Our servo ships with its own arm, and customers will take it off and refit it often. It must grip the output without play and come off without a puller.

Underside of the hub is z = 0, on the output axis. The shaft has the standard 25-tooth spline, 5.9 mm over 5.3 mm, ends at z = 3.1 with a small chamfer, and has an M3 centre thread. A fixed boss, 12 mm across, lies at z = −1.5. Height is limited to z = 8.

M3 ball links screw in at 19.6 and 23.6 mm from the axis. Stall is 2.45 N·m, so the links see 125 N and 104 N, in either direction. It works in mud and water, and should be black with a finish that doesn't chip. 10,000 a year.

Refitting without play means a socket that closes on the spline. The hub is slit right through its tail, and the slit ends in a 2.8 mm relief hole at x = 9, in the root of the arm. An M2 screw beside the arm draws the halves together. A second place at the tail and a 3.2 mm centre hole are there for customers who want more hold.

I mill it from 6061-T6, broach the socket and anodise it black. The teeth are 3 mm deep with 0.02 mm of play before clamping, and have chip room beyond them.

The arm is 6.8 x 3.8 mm. Bending at the relief hole is 104 N × 14.6 mm / 27 mm³ = 56 MPa, well within the alloy's yield. Round pads under the link holes bring the metal there to 5.4 mm, for more thread. The hub is 5.6 mm high.

The model, in CadQuery:

```python
"""Horn."""

import math
import cadquery as cq

M2 = 2
M2_CLEAR = 2.2
SPLINE_TEETH = 25
SPLINE_D = 5.9
SPLINE_ROOT_D = 5.3
SPLINE_LAND, SPLINE_PLAY, SPLINE_LEAD_IN = 0.12, 0.02, 0.4
M3 = 3
HORN_H, HUB_D, ARM_W, ARM_T, ARM_BLEND, HORN_EDGE = 5.6, 14.4, 6.8, 3.8, 6, 0.25
LINK_HOLES, LINK_SINK, LINK_PAD_D, LINK_PAD_H, LINK_PAD_BLEND = (19.6, 23.6), 3.5, 5.6, 1.6, 3.5
SINK_D, SINK_H, HORN_WEB, HORN_HOLE_D = 7.4, 1.1, 0.8, 3.2
SLIT_W, RELIEF_HOLE_X, RELIEF_HOLE_D = 0.5, 9, 2.8
CLAMP_X, CLAMP_Z, CLAMP_SEAT = 5.2, 1.9, 2.5
NOTCH_X, NOTCH_H, NOTCH_R = 2.7, 4.3, 1.5
HEAD_ROOM = 4.2
CHIP_ROOM = 0.7  # the spline's pilot runs on beyond its teeth
SOCKET_H = HORN_H - SINK_H - HORN_WEB - CHIP_ROOM


def polar(radius, degrees):
    return radius * math.cos(math.radians(degrees)), radius * math.sin(math.radians(degrees))


def star(teeth, flank):
    """Corners of straight-sided teeth, from one flank's (radius, half angle) rows, root first."""
    tooth = [(r, -a) for r, a in flank] + flank[::-1]
    return [polar(r, k * 360 / teeth + a) for k in range(teeth) for r, a in tooth]


def spline(play=0.0):
    """The 25T serration; with play, the horn's socket."""
    root, tip = SPLINE_ROOT_D / 2 + play, SPLINE_D / 2 + play
    return star(SPLINE_TEETH, [(root, 180 / SPLINE_TEETH - math.degrees(SPLINE_LAND / 2 / root)), (tip, math.degrees(SPLINE_LAND / 2 / tip))])


def link_pads(z):
    """Two round pads, blended into each other."""
    r, half = LINK_PAD_D / 2, (LINK_HOLES[1] - LINK_HOLES[0]) / 2
    rise, share = math.sqrt((r + LINK_PAD_BLEND) ** 2 - half**2), r / (r + LINK_PAD_BLEND)
    x, y, waist = half * (1 - share), rise * share, rise - LINK_PAD_BLEND
    return (
        cq.Workplane("XY", origin=(sum(LINK_HOLES) / 2, 0, z))
        .moveTo(-x, -y)
        .threePointArc((-half - r, 0), (-x, y))
        .threePointArc((0, waist), (x, y))
        .threePointArc((half + r, 0), (x, -y))
        .threePointArc((0, -waist), (-x, -y))
        .close()
    )


def clamp_notch(side):
    """Room for a clamp screw's head: at the tail (side 1) or beside the arm (side -1)."""
    seat = cq.Workplane("XZ", origin=(0, side * CLAMP_SEAT, 0))
    if side > 0:
        return (
            seat.moveTo(-NOTCH_X - HUB_D / 4, NOTCH_H - (HORN_H + NOTCH_R) / 2)
            .rect(HUB_D / 2, HORN_H + NOTCH_R)
            .extrude(-HUB_D / 2)
            .edges("|Y")
            .fillet(NOTCH_R)
        )
    return seat.moveTo(CLAMP_X, 0).slot2D(2 * CLAMP_Z + HEAD_ROOM, HEAD_ROOM, 90).extrude(HUB_D / 2)


arm_z = HORN_H - ARM_T
arm = (
    cq.Workplane("XY", origin=(LINK_HOLES[1] / 2, 0, arm_z))
    .slot2D(LINK_HOLES[1] + ARM_W, ARM_W)
    .extrude(ARM_T)
)
horn = (
    cq.Workplane("XY", origin=(0, 0, arm_z))
    .circle(HUB_D / 2)
    .extrude(ARM_T)
    .union(arm)
    .edges("|Z")
    .edges("<X")
    .fillet(ARM_BLEND)
    .faces(">Z")
    .edges()
    .chamfer(HORN_EDGE)
)

# Under the arm: the round hub, and a pad at each link hole
horn = horn.union(cq.Workplane("XY").circle(HUB_D / 2).extrude(arm_z))
horn = horn.union(link_pads(arm_z).extrude(-LINK_PAD_H))
horn = (
    horn.faces(">Z")
    .workplane(origin=(0, 0, 0))
    .pushPoints([(x, 0) for x in LINK_HOLES])
    .cskHole(M3, LINK_SINK, 90)
)

# Counterbore for a centre screw, and the 25T socket
horn = (
    horn.faces(">Z")
    .workplane(origin=(0, 0, 0))
    .pushPoints([(0, 0)])
    .cboreHole(HORN_HOLE_D, SINK_D, SINK_H)
    .edges(cq.selectors.NearestToPointSelector((0, 0, HORN_H)))
    .chamfer(HORN_EDGE)
)
horn = horn.cut(cq.Workplane("XY").polyline(spline(SPLINE_PLAY)).close().extrude(SOCKET_H))

# Room for the broach's chips beyond the teeth, and a lead-in before them
horn = horn.cut(cq.Workplane("XY").circle(SPLINE_ROOT_D / 2).extrude(SOCKET_H + CHIP_ROOM))
horn = horn.cut(
    cq.Workplane(obj=cq.Solid.makeCone(SPLINE_ROOT_D / 2 + SPLINE_LEAD_IN, SPLINE_ROOT_D / 2 - SPLINE_LEAD_IN, 2 * SPLINE_LEAD_IN))
)

# Two clamp screw places, from opposite sides: head room, clearance hole, M2 thread
for side in (1, -1):
    screw = cq.Workplane("XZ", origin=(-side * CLAMP_X, side * CLAMP_SEAT, CLAMP_Z))
    horn = (
        horn.cut(clamp_notch(side))
        .cut(screw.circle(M2_CLEAR / 2).extrude(side * CLAMP_SEAT))
        .cut(screw.circle(M2 / 2).extrude(side * HUB_D))
    )

# Slit, ending in a relief hole
horn = horn.cut(cq.Workplane("XY", origin=(RELIEF_HOLE_X, 0, 0)).circle(RELIEF_HOLE_D / 2).extrude(HORN_H))
horn = horn.cut(
    cq.Workplane("XY", origin=(RELIEF_HOLE_X - HUB_D, 0, 0)).box(2 * HUB_D, SLIT_W, HORN_H, centered=(True, True, False))
)

result = horn
```
